- Job: press a bearing's outer ring into its housing, and centre the reducer's fixed ring behind it, in a robot wrist joint.
- Datum: the housing's front face; depths run rearward.
- Bearing outer ring: 41 mm outside, flat from 36.5 mm out. Its rear face is at 6 mm, or up to 0.12 mm less, as bearing widths vary.
- Housing: 41 mm bore, rear face at 7.75 mm.
- Reducer's fixed ring: rim against this part at 14 mm, pilot 40.185 mm and 2 mm long, with a 38 × 1 mm O-ring in 0.8 mm of room before it.
- Turning inside: a 35 mm nut down to 8 mm depth, then a flexing 35 mm cup.
- On a 45 mm circle pass four M2.5 tie screws, tightened to 0.55 N m, and two 2.5 mm slotted spring pins that carry 19 N m peak.
- Surrounding bore 50 mm.
- Grease inside; 600 a year.

The bearing must be squeezed whatever its width, without shims. I give the ring a 2 mm spigot, so its shoulder lies at 8 mm and stands 0.25 mm off the housing. With the narrowest bearing 0.13 mm is still open, and the screws always bear on the bearing.

Each screw gives about 0.55/(0.2 × 0.0025) = 1,100 N. The four together put 4.4 kN on some 235 mm² of ring, or 19 MPa, which 6061-T6 carries easily.

The ring is turned. Its 40.985 mm spigot centres it in the housing, and a 40.2 mm bore at the back, 2.8 mm deep, takes the reducer's pilot and the O-ring. The centre is 36.2 mm beside the nut and opens to 36.8 mm round the flexing cup.

The pins spring tight in 2.5 mm holes and give where these are off, so the pilots alone centre; they carry 422 N each at peak torque. The tie screws have 2.7 mm holes and carry only tension.

The model, in OpenSCAD:

```openscad
// Small clamp ring. z = 0 is the housing's front face; the brief's depths run toward -z.

$fn = 96;
eps = 0.01;

GEAR_FIT = 0.015;  // play of the pilots that centre a reducer, and of the wire tube
LEAD_IN = 0.3;
CLEAR = 2.7;  // for the M2.5 tie screws
SPLINE_T = 3;
PILOT = 2;  // the length of each pilot in the stack
GLAND = 0.8;  // O-ring room
CORD = 1;  // O-ring cord
TIE_COUNT = 4;

od = 50;
pcd = 45;  // mounting threads, tie screws and stack pins
flange = 36;
race = [30, 41, 5];  // crossed roller bearing: bore, outside, width
lip = 1;  // before it
clamp = 2;  // thickness of the ring nut on its inner ring
pitch_d = 35.6;
cup = 11;  // length of the flexspline
o_ring = 38;
pin_d = 2.5;  // the two that carry the circular spline's torque

body_d = od - 0.6;
race_back = -lip - race[2];
ring_front = race_back - PILOT;
cup_top = race_back - clamp;
cup_end = cup_top - cup;
spline_back = cup_end + PILOT;
spline_front = spline_back + SPLINE_T;
gland_d = o_ring + 2 * CORD + 0.2;

pilot_d = race[1] - GEAR_FIT;
gland_floor = spline_front + PILOT + GLAND;
inside = pitch_d + 1.2;
lip_back = cup_top - 0.5;
bore = min(flange + 0.5, inside - 0.6);

clamp_ring_profile = [
    [bore, race_back],
    [pilot_d, race_back, LEAD_IN],
    [pilot_d, ring_front],
    [body_d, ring_front, LEAD_IN],
    [body_d, spline_front, LEAD_IN],
    [gland_d, spline_front, LEAD_IN],
    [gland_d, gland_floor],
    [inside, gland_floor],
    [inside, lip_back],
    [bore, lip_back]
];

// The point at distance c from p toward q.
function toward(p, q, c) = p + (q - p) / norm(q - p) * c;

// A turned profile of [diameter, z] or [diameter, z, chamfer] as points [radius, z].
function chamfered(profile) =
    let (n = len(profile), points = [for (p = profile) [p[0] / 2, p[1]]])
    [for (k = [0 : n - 1])
        each len(profile[k]) > 2
            ? [toward(points[k], points[(k + n - 1) % n], profile[k][2]),
               toward(points[k], points[(k + 1) % n], profile[k][2])]
            : [points[k]]];

// The profile revolved about z.
module turned(profile) {
    rotate_extrude()
        polygon(chamfered(profile));
}

// Through holes on a bolt circle.
module holes(diameter, count, start, d) {
    for (k = [0 : count - 1])
        rotate([0, 0, start + 360 * k / count])
            translate([diameter / 2, 0, spline_front - eps])
                cylinder(d = d, h = ring_front - spline_front + 2 * eps);
}

difference() {
    turned(clamp_ring_profile);
    holes(pcd, TIE_COUNT, 45, CLEAR);  // tie screws
    holes(pcd, 2, 90, pin_d);  // stack pins
}
```
